This cover closes the round opening in a robot's elbow, over motors and wiring, and is taken off for service. Its datum is the casting's flat face, 202 mm across, with a gasket that is 0.8 mm thick when squeezed and six M3 threads, 8 mm deep, on a 188 mm circle, the first at 30°; plugs sit centred 32 mm above the face and within 28 mm of the middle, the end of one motor rises 27 mm above the face with its axis 46 mm to one side of the middle, and the cover may rise to 65 mm. People work beside the robot and may bump or push it with 100 N, so the outside must be smooth, with no proud screws, and a bought grommet closes a 16 mm access hole at the crown; the yearly need is 800.

A smooth shell that people may knock against suggests a tough plastic. PC-ABS takes knocks, and moulding gives the dome, recesses and finish in one shot, which repays a mould at 800 a year.

The cover is a shallow ball cap, 202 mm across and 53 mm high. With a 2.5 mm wall its inside crown is 51 mm above the casting, leaving room for wires over the plugs at 32 mm. The shell clears the end of the motor by 7 mm.

Six recesses, 18 mm wide at the floor and open to the outside, sink the screw heads below the dome. Their floors are 2.5 mm thick and lie at the rim, so the screws clamp straight onto the gasket. The walls round the recesses are only 2 mm, to avoid sink marks where they meet the shell, and inside corners have a 1.25 mm radius. All recess walls lean 1.5° for release. The dome's edge ends in a 0.6 mm land instead of a feather edge.

The edges where the recesses meet the dome have a 1 mm radius all along. Left square, they would be sharp, and a bumped hand or arm would strike them.

The part in CadQuery (millimetres):

```python
"""Elbow cover. z = 0 is the underside of its rim, which lies on the gasket, 0.8 mm above the casting's face; +z points to the crown."""

import math
import cadquery as cq

DRAFT = 1.5
CLEAR = {2.5: 2.7, 3: 3.4, 4: 4.5, 5: 5.5, 6: 6.6, 8: 9, 10: 11, 12: 14}

RADIUS = 101
HEIGHT = 53  # of the cover
SCREWS = (6, 30)  # count, first angle
POCKET = 9  # radius of a screw's recess
BOLT_RADIUS = RADIUS - 7

SHELL = 2.5  # wall of the mouldings
SHELL_CORNER = SHELL / 2  # radius of their inside corners
RECESS_WALL = 2  # round a screw's recess: thinner, so that the shell doesn't sink over it
RIM_LAND = 0.6  # a dome's edge ends so thick
RECESS_EDGE = 1  # radius on the mouths of a dome's recesses, which people may bump
PLUG = (16, 22)  # in the elbow cover: hole, head


def notches(z, half_width, height, length=30):
    """Round-ended slots that run outward from the bolt circle, wider toward the top."""
    count, first = SCREWS
    return (
        cq.Workplane("XY", origin=(0, 0, z))
        .polarArray(BOLT_RADIUS + length / 2, first, 360, count)
        .slot2D(length + 2 * half_width, 2 * half_width)
        .extrude(height, taper=-DRAFT)
    )


def dome(wall):
    edge, rise = RADIUS - RIM_LAND * math.tan(math.radians(DRAFT)), HEIGHT - RIM_LAND
    ball = (edge**2 + rise**2) / (2 * rise)
    if wall:
        foot = [(math.sqrt((ball - wall) ** 2 - (ball - HEIGHT) ** 2), 0)]
    else:
        foot = [(RADIUS, 0), (edge, RIM_LAND)]
    radius = ball - wall
    half = math.asin(foot[-1][0] / radius) / 2
    middle = (radius * math.sin(half), HEIGHT - ball + radius * math.cos(half))

    section = cq.Workplane("XZ").moveTo(0, HEIGHT - wall).lineTo(0, 0)
    for point in foot:
        section = section.lineTo(*point)
    return (
        section.threePointArc(middle, (0, HEIGHT - wall))
        .close()
        .revolve(360, (0, 0, 0), (0, 1, 0))
    )


# Outside, with the screws' recesses
recesses = notches(SHELL, POCKET, HEIGHT).edges("<Z").fillet(SHELL_CORNER)
screw_holes = (
    cq.Workplane("XY")
    .polarArray(BOLT_RADIUS, SCREWS[1], 360, SCREWS[0])
    .circle(CLEAR[3] / 2)
    .extrude(SHELL)
)
outer = dome(0).cut(recesses).cut(screw_holes)
mouths = outer.faces("%SPHERE").val().innerWires()
outer = outer.newObject([edge for mouth in mouths for edge in mouth.Edges()]).fillet(RECESS_EDGE)

plug_hole = (
    cq.Workplane("XY", origin=(0, 0, HEIGHT - 2 * SHELL))
    .circle(PLUG[0] / 2)
    .extrude(2 * SHELL + 1)
)
outer = outer.cut(plug_hole)

# Room inside: the notches leave the walls round the recesses, which run into the shell with a radius
room = (
    dome(SHELL)
    .cut(notches(-2, POCKET + RECESS_WALL, HEIGHT + 2))
    .faces("%SPHERE")
    .edges()
    .filter(lambda e: e.Center().z > 0.01 and abs(e.Center().y) > 0.01)  # the sphere's seam is at y = 0
    .fillet(SHELL_CORNER)
)

result = outer.cut(room)
```
